A rolled ball screw ends inside a hollow rod, and its free tip needs steadying there. Dimensions run from the shoulder where the 20 mm screw steps down.
- Tip: 11.9 mm across, 14 long. A retaining clip's face stands at 10.3.
- Rod: stainless tube, 34 mm bore, sliding past at up to 250 mm/s. It doesn't turn.
- Screw: up to 3000 rpm, either way.
- Let the tip swing no more than 0.3 mm off centre.
- Air trapped ahead of the tip has to get past as the rod moves, about 0.23 litres a second.
- Allow for a 50 K rise in temperature. Greased once, at assembly.
- Yearly need: 1,500.

Acetal runs quietly on steel with little grease, and a plain ring is quick to turn and ream from rod.

I leave it free on the tip. Then it can slip at its 12 mm bore, at 1.9 m/s, instead of rubbing the tube with its rim at 5.3 m/s.

The outside is 33.6 mm, 0.2 a side inside the tube, and the bore adds 0.05. The tip can swing 0.25 mm. A tighter ring would be risky: at 50 K the rim grows by about 0.18 mm of its 0.4 mm total play. The gap also leaves 21 mm² for the air, which passes at roughly 11 m/s.

It is 10 mm long, which leaves 0.3 of end play before the clip. The 0.5 mm chamfers help it onto the tip and into the tube.

CAD program (CadQuery, mm):

```python
"""Wear ring."""

import cadquery as cq

LEAD_IN = 0.5
TIP_D = 12
WEAR_D = 33.6
WEAR_L = 10

ring = (
    cq.Workplane("XY")
    .circle(WEAR_D / 2)
    .circle(TIP_D / 2)
    .extrude(WEAR_L)
    .faces("<Z or >Z")
    .edges()
    .chamfer(LEAD_IN)
)

result = ring
```
